Four leads, two of 7 mm and two of 5.5, turn into a robot's hollow forearm at the back of its elbow. They need a guard against spatter and snagging.

Datum: the tube's axis and the rear face of its 64 mm flange; distances run rearward. The leads arrive from the far side, 32 to 56 behind the face, from 10 below to 15 above the axis. M3 screws can pass the flange 24.5 from the axis, above, below and on the near side, into threads that begin 4 deeper. Four screw heads, 5.5 wide and 3 high, stand on the face on a 49 circle at 45°.

A motor lies 36 below the axis. Other leads pass 34 to the far side. A cast lug has its underside 41 above the axis, from 18 to 30 on the near side.

Screwdrivers reach it only from behind. 300 a year.

Spatter calls for a flame-retardant plastic, so the hood is moulded in ABS V0. I shape it for a plain two-plate mould with no slides, which suits 300 a year.

It is a cup 72 mm deep with 2.5 mm walls and 1° of draft, open toward the flange. The far side has a notch from the rim up to 63 mm, which takes the leads' full width. Its sides lean by 4°, so core and cavity shut against each other there.

The plan follows the neighbours. It is 64 mm wide and round below, 4 mm from the motor. The top rises to 41 mm for room inside, but its corners have a radius of 24 mm and pass the cast lug by about 2 mm.

Three posts run the full depth. A driver goes down each from behind to a 3 mm seat, so short M3 screws do.

CAD program (CadQuery, mm):

```python
"""Cable hood. z runs rearward from the flange's rear face, x to the far side and y down; the origin is on the tube's axis."""

import math
import cadquery as cq


def lean(height, angle):
    return height * math.tan(math.radians(angle))


CLEAR = {3: 3.4, 4: 4.5, 5: 5.5, 6: 6.6, 8: 9, 10: 11, 12: 13.5, 16: 18}
HOOD_R, HOOD_TOP, HOOD_L = 32, 41, 72
HOOD_WALL, HOOD_SEAT = 2.5, 3
HOOD_CORNER = 24  # the hood's top corners fall away from the cast lug's underside
NOTCH_HALF, NOTCH_H, SHUT_OFF = 16, HOOD_L - 9, 4  # the cables' notch in the hood: half width at its top, height, and the lean of its sides
HOOD_SPOTS = [(-24.5, 0), (0, 24.5), (0, -24.5)]


def hood_plan(inset):
    r, top, corner = HOOD_R - inset, HOOD_TOP - inset, HOOD_CORNER - inset
    return (
        cq.Workplane("XY")
        .moveTo(corner - r, -top)
        .lineTo(r - corner, -top)
        .tangentArcPoint((r, corner - top), relative=False)
        .lineTo(r, 0.5)
        .tangentArcPoint((0.5, r), relative=False)
        .lineTo(-0.5, r)
        .tangentArcPoint((-r, 0.5), relative=False)
        .lineTo(-r, corner - top)
        .tangentArcPoint((corner - r, -top), relative=False)
        .close()
    )


def hood_skin():
    return hood_plan(0).extrude(HOOD_L, taper=1).faces(">Z").edges().fillet(4)


def hood_notch(end):
    foot = NOTCH_HALF + lean(NOTCH_H, SHUT_OFF)
    return (
        cq.Workplane("YZ", origin=(10, 0, 0))
        .polyline([(-foot, 0), (foot, 0), (NOTCH_HALF, NOTCH_H), (-NOTCH_HALF, NOTCH_H)])
        .close()
        .extrude(end - 10)
        .edges("|X")
        .edges(">Z")
        .fillet(8)
    )


def hood_room():
    """The inside, and the notch that the cables enter by."""
    room = hood_plan(HOOD_WALL).extrude(HOOD_L - HOOD_WALL, taper=1.1).faces(">Z").edges().fillet(1.5)
    bosses = (
        cq.Workplane("XY", origin=(0, 0, -1))
        .pushPoints(HOOD_SPOTS)
        .circle(12 / 2)
        .extrude(HOOD_L + 1, taper=-1)
    )
    return room.cut(bosses).union(hood_notch(HOOD_R + 1))


def hood_screw_well():
    seat, r = HOOD_SEAT, CLEAR[3] / 2
    return (
        cq.Workplane("XZ")
        .polyline([(0, 0), (r, 0), (r + 0.1, seat), (3.7, seat), (4.3, HOOD_L), (0, HOOD_L)])
        .close()
        .revolve(360, (0, 0, 0), (0, 1, 0))
    )


hood = hood_skin().cut(hood_room())
for x, y in HOOD_SPOTS:
    hood = hood.cut(hood_screw_well().translate((x, y, 0)))

result = hood
```
